The underside of a robot's base is closed by a thin steel plate, sunk into a recess so that the base stands flat. This seal goes between plate and casting.

- Opening, from the base axis: R84, with a rear part 104 mm wide that reaches back 152 mm, corners R12, and R20 where it runs into the circle
- Recess: the same outline 13 mm larger all round, 5 mm deep
- Plate 1.5 mm thick; screw heads 2.4 mm high, which must not stand out of the recess
- Shoulder screws fix the gap between plate and casting at 1 mm
- Eight M4 screws: (−153, ±53), (−90, ±58), and on radius 91 at ±30° and ±90°. Shoulders are Ø5.5
- The screw at (−153, −53) has no shoulder and clamps an earthing washer, Ø8 × 1, between bare metal faces
- IP65, oil mist; 800 a year

The recess leaves little height: 1 mm of gap, 1.5 of plate and 2.4 of screw head make 4.9 of the 5 mm. So the seal has to work in exactly 1 mm. Closed-cell nitrile foam, 1.5 mm thick, is squeezed by a third there, and it resists oil.

The band is 12.5 mm wide round the whole opening, which leaves 0.5 mm of play to the recess's wall. It is one piece, with no joint to leak.

Seven holes are 5 mm, half a millimetre under the screws' shoulders, so the foam hugs them. The hole at (−153, −53) is 8 mm and takes the earthing washer, which touches metal on both faces; about 2 mm of foam remains on either side of it.

A steel-rule die cuts outline, opening and holes in one stroke and costs little, which suits this volume.

The model, in build123d:

```python
"""Bottom gasket."""

import math
from collections import namedtuple
from build123d import *

def polar(r, angle, at=(0, 0)):
    return at[0] + r * math.cos(math.radians(angle)), at[1] + r * math.sin(math.radians(angle))


def grid(us, vs):
    return [(u, v) for u in us for v in vs]


FOAM, GASKET = 1.5, 1
CoverScrew = namedtuple("CoverScrew", "head head_h shoulder thread slot")
COVER_SCREW = {3: CoverScrew(7, 1.8, 4, 4.5, 0.8), 4: CoverScrew(8.5, 2.4, 5.5, 6, 1), 6: CoverScrew(13, 3.1, 8, 9, 1.6)}
GASKET_HOLE, LID_HOLE, COVER_HOLE = ({m: size.shoulder + play for m, size in COVER_SCREW.items()} for play in (-0.5, 0.5, 0.9))
SERRATED = {3: (3.2, 6, GASKET), 4: (4.3, 8, GASKET)}
BOTTOM_WINDOW = [(0, 0, 84), (-76, 72, -20), (-140, 40, 12), (-140, -40, 12), (-76, -72, -20)]
BOTTOM_SCREWS = grid((-153,), (-53, 53)) + grid((-90,), (-58, 58)) + [polar(91, a) for a in (-90, -30, 30, 90)]
PLANES = {"X": Plane.YZ, "Y": Plane.XZ, "Z": Plane.XY}
CUT = Mode.SUBTRACT


def point(axis, level, at=(0, 0)):
    place = list(at)
    place.insert("XYZ".index(axis[-1]), level)
    return Vector(*place)


def way(side):
    return point(side, -1 if side[0] == "-" else 1)


def plane(axis, level):
    return Plane(point(axis, level), PLANES[axis].x_dir, PLANES[axis].z_dir)


def seat(side, level, at=(0, 0), turn=0):
    """A place whose z looks toward that side and whose x is turned from u toward v."""
    return Plane(point(side, level, at), point(side, 0, polar(1, turn)), way(side)).location


def arc_points(arcs, inset=0, least=3):
    """Start, middle and end of each arc of an outline; an inset leaves its corners no sharper than least."""
    normals = [math.degrees(math.atan2(b[1] - a[1], b[0] - a[0]) - math.acos((a[2] - b[2]) / math.dist(a[:2], b[:2]))) for a, b in zip(arcs, arcs[1:] + arcs[:1])]
    bends = []
    for k, (u, v, r) in enumerate(arcs):
        start = normals[k - 1]
        sweep = (normals[k] - start) % 360 - (360 if r < 0 else 0)
        radius = max(r - inset, min(r, least)) if r > 0 else r - inset
        centre = polar((r - inset - radius) / math.cos(math.radians(sweep / 2)), start + sweep / 2, (u, v))
        bends.append([polar(radius, start + sweep * share, centre) for share in (0, 0.5, 1)])
    return bends


def outline(arcs, inset=0):
    """The face inside arcs that are joined by their tangents."""
    if len(arcs) == 1:
        return Face(Wire.make_circle(arcs[0][2] - inset, Plane((*arcs[0][:2], 0))))
    bends = arc_points(arcs, inset)
    return Face(Wire([edge for a, b in zip(bends, bends[1:] + bends[:1]) for edge in (Edge.make_three_point_arc(*a), Edge.make_line(a[2], b[0]))]))


def prism(axis, arcs, start, end, inset=0, draft=0, edge=0, mode=Mode.ADD, bevel=False):
    """An extruded outline, with draft toward its end and a rounded or bevelled edge there."""
    with BuildPart(mode=Mode.PRIVATE) as tool:
        extrude(outline(arcs, inset), amount=abs(end - start), dir=(0, 0, 1), taper=draft)
        if edge:
            (chamfer if bevel else fillet)(tool.faces().sort_by(Axis.Z)[-1].edges(), edge)
    onward = PLANES[axis].z_dir.dot(point(axis, end - start)) > 0
    add(plane(axis, start).location * (tool.part if onward else tool.part.mirror(Plane.XY)), mode=mode)


def rod(axis, d, start, end, places=((0, 0),), mode=Mode.ADD):
    with Locations(*[seat("+" + axis, (start + end) / 2, at, 97) for at in places]):
        Cylinder(d / 2, abs(end - start), mode=mode)


def plate(arcs, thickness, holes=(), windows=(), inset=0, limit=None):
    """holes: pairs of a diameter and its places; limit: the u at which the outline is cut off."""
    with BuildPart() as sheet:
        prism("Z", arcs, 0, thickness, inset)
        for window in windows:
            prism("Z", window, 0, thickness, mode=CUT)
        for d, places in holes:
            rod("Z", d, 0, thickness, places, CUT)
        if limit:
            split(bisect_by=Plane.YZ.offset(limit), keep=Keep.BOTTOM)
    return sheet.part


def gasket(arcs, m, screws, window, band=0, inset=0, limit=None):
    """Closed-cell nitrile foam at its free thickness, open inside window less band, with an eye that hugs each screw"""
    with BuildPart() as opening:
        prism("Z", window, 0, FOAM, band)
        rod("Z", GASKET_HOLE[m] + 6.4, 0, FOAM, screws, CUT)
    with BuildPart() as seal:
        add(plate(arcs, FOAM, [(GASKET_HOLE[m], screws)], inset=inset, limit=limit))
        add(opening.part, mode=CUT)
    return seal.part


def lid_gasket(arcs, m, screws, window, **sizes):
    """A metal lid's gasket, whose first eye takes the serrated washer."""
    with BuildPart() as seal:
        add(gasket(arcs, m, screws, window, **sizes))
        rod("Z", SERRATED[m][1], 0, FOAM, screws[:1], CUT)
    return seal.part


result = lid_gasket(BOTTOM_WINDOW, 4, BOTTOM_SCREWS, BOTTOM_WINDOW, inset=-12.5)
```
